This block closes four air cylinders at the rear and brings air to each. Positions run from inner face and centre line.

- Barrels 17.46 mm outside, on an 18.5 mm square, reach 4.2 mm in. Each bears on a flange 17.55 x 0.8 mm; behind it, a nose 11.6 x 1 mm, with a 9.8 mm mouth for the air, stands inside a 13 x 1.5 O-ring.
- M5 tie rods on a 40 mm square reach 15 mm in. Nuts: 8 mm across flats, 4.7 high, 1.2 kN each.
- One M5 fitting per cylinder, hexagon 8 mm, left and right.
- Four sensor rails, over and under the barrels, undersides 19 mm from centre, end at 5 mm. Tongues 8.3 x 1.6 mm run on to 9 mm, held down yet free to slide.
- A switch 6.2 mm wide enters each rail from behind, 1.8 mm above its underside.

Air 10 bar, stops 0.85 kN per cylinder; 200 a year.

The nuts and the ports ask for different thicknesses. A 9 mm plate takes the nuts and keeps them within the tie rods' 15 mm. The M5 ports, centred 10.5 mm from the inner face, would break out of that plate, so a level arm 21 mm high stays at the full 15 mm. An upright rib 10 mm wide completes the cross. Milling the four corner pockets from 6061 bar gives this shape directly.

The ports lie 10 mm apart, which leaves 0.8 mm between the corners of the 8 mm hexagons. Each leads to an axial 2.5 mm drilling 4.25 mm off the barrel's axis. That drilling opens within the 11.6 mm nose, inside the face seal.

Over each rail slot's floor two ledges, 1 mm thick, hold the tongue with 0.2 mm of play. The 6.5 mm between them lets the switch through.

The model, in build123d:

```python
"""Rear block. z = 0 is the inner face."""

import math
from build123d import *

PITCH = 18.5  # two by two
WIDTH, HEIGHT, BEVEL = 55, 52, 5.5
SLOT_W, SLOT_DEPTH = 8.5, 7  # take the sensor rails
EDGE, LEAD_IN = 0.2, 0.3  # broken edges; chamfers of seats and tie rod holes
SEAT_D, SEAT_DEPTH = 17.6, 5  # centres an end ring's flange and clears the drawn barrel; a block's four are equal within 0.01
GLAND_D, GLAND_DEPTH = 15.8, 1.1  # in each seat's floor; holds the face seal by its rim
AIR_D = 2.5  # air drillings
PORT_D, PORT_PITCH, PORT_TAPPED, PORT_DRILLED = 5, 0.8, 6, 8.5  # M5 air ports
TIE_SQUARE = 40
REAR_L, PLATE_L = 15, 9
ARM_H = 21
POCKET_R = 3.5
REAR_PORT_AT, REAR_PORT_PITCH = 10.5, 10  # from the inner face; one above the other
TIE_HOLE = 5.5
LEDGE_OVER, LEDGE_T, LEDGE_WAY = 1.8, 1, 6.5  # two ledges over each slot's floor hold the rail's tongue down; the switch passes between them
LEDGE_AT, LEDGE_R = 7, 1.75  # from the inner face
MID = HEIGHT / 2
RIB_W = PITCH - SLOT_W
RAIL_SEAT = MID - SLOT_DEPTH
CORNERS = [(-1, 1), (1, 1), (1, -1), (-1, -1)]  # upper left, upper right, lower right, lower left, seen from behind
AXES = [(s * PITCH / 2, t * PITCH / 2) for s, t in CORNERS]
TIES = [(s * TIE_SQUARE / 2, t * TIE_SQUARE / 2) for s, t in CORNERS]
REAR_WAYS = [(s * PITCH / 2, t * REAR_PORT_PITCH / 2) for s, t in CORNERS]
UP = (Align.CENTER, Align.CENTER, Align.MIN)


def half_section(points):
    """A sketch of (diameter, z) points, to be revolved about z."""
    with BuildSketch(Plane.XZ) as section:
        Polygon(*[(d / 2, z) for d, z in points], align=None)
    return section.sketch


def drilling(d, depth, point=True):
    """A drilled hole from z = 0 down, with a point of 118 degrees or a flat floor."""
    tip = d / 2 / math.tan(math.radians(59)) if point else 0
    with BuildPart(mode=Mode.PRIVATE) as hole:
        revolve(half_section([(0, 0), (d, 0), (d, -depth), (0, -depth - tip)]), Axis.Z)
    return hole.part


def tapping(d, pitch, tapped, drilled, point=True):
    """A tapped hole from z = 0 down, with a countersunk mouth."""
    with BuildPart(mode=Mode.PRIVATE) as hole:
        add(drilling(d - pitch, drilled, point))
        revolve(half_section([(0, 0), (d + 2 * EDGE, 0), (d, -EDGE), (d, -tapped), (0, -tapped)]), Axis.Z)
    return hole.part


def barrel_seat():
    """The seat with its lead-in, and the face seal's gland, from z = 0 down."""
    floor = SEAT_DEPTH + GLAND_DEPTH
    with BuildPart(mode=Mode.PRIVATE) as seat:
        revolve(half_section([(0, 0), (SEAT_D + 2 * LEAD_IN, 0), (SEAT_D, -LEAD_IN), (SEAT_D, -SEAT_DEPTH),
                              (GLAND_D, -SEAT_DEPTH), (GLAND_D, -floor), (0, -floor)]), Axis.Z)
    return seat.part


def block_outline():
    with BuildSketch() as outline:
        Rectangle(WIDTH, HEIGHT)
        chamfer(outline.vertices(), BEVEL)
    return outline.sketch


def rail_slots():
    with BuildSketch() as slots:
        with GridLocations(PITCH, HEIGHT, 2, 2):
            Rectangle(SLOT_W, 2 * SLOT_DEPTH)
            RegularPolygon(SLOT_W / 2 + EDGE, 4)  # breaks the slot's edges
    return slots.sketch


with BuildPart() as block:
    extrude(block_outline(), REAR_L)
    chamfer(block.faces().filter_by(Axis.Z).edges(), EDGE)
    with BuildSketch(Plane.XY.offset(PLATE_L)):  # pockets for the nuts leave the cross
        with GridLocations(RIB_W + WIDTH, ARM_H + HEIGHT, 2, 2):
            RectangleRounded(WIDTH, HEIGHT, POCKET_R)
    extrude(amount=REAR_L - PLATE_L, mode=Mode.SUBTRACT)
    extrude(rail_slots(), REAR_L, mode=Mode.SUBTRACT)
    with BuildSketch(*[Plane((s * PITCH / 2, t * (RAIL_SEAT + LEDGE_OVER), 0), x_dir=(-t, 0, 0), z_dir=(0, t, 0)) for s, t in CORNERS]):  # ledges
        Rectangle(SLOT_W, PLATE_L, align=(Align.CENTER, Align.MIN))
        RectangleRounded(SLOT_W, 2 * LEDGE_AT, LEDGE_R, mode=Mode.SUBTRACT)
        Rectangle(LEDGE_WAY, 2 * REAR_L, mode=Mode.SUBTRACT)
    extrude(amount=LEDGE_T)
    with Locations(*[Plane((x, y, 0), z_dir=(0, 0, -1)) for x, y in AXES]):
        add(barrel_seat(), mode=Mode.SUBTRACT)
    with Locations(*TIES):
        Cylinder(TIE_HOLE / 2, REAR_L, align=UP, mode=Mode.SUBTRACT)
        Cone(TIE_HOLE / 2 + LEAD_IN, TIE_HOLE / 2, LEAD_IN, align=UP, mode=Mode.SUBTRACT)
    with Locations(*[Plane((x, y, 0), z_dir=(0, 0, -1)) for x, y in REAR_WAYS]):
        add(drilling(AIR_D, REAR_PORT_AT + AIR_D / 2), mode=Mode.SUBTRACT)
    with Locations(*[Plane((s * WIDTH / 2, t * REAR_PORT_PITCH / 2, REAR_PORT_AT), z_dir=(s, 0, 0)) for s, t in CORNERS]):
        add(tapping(PORT_D, PORT_PITCH, PORT_TAPPED, PORT_DRILLED), mode=Mode.SUBTRACT)
        add(drilling(AIR_D, (WIDTH - PITCH) / 2), mode=Mode.SUBTRACT)

result = block.part
```
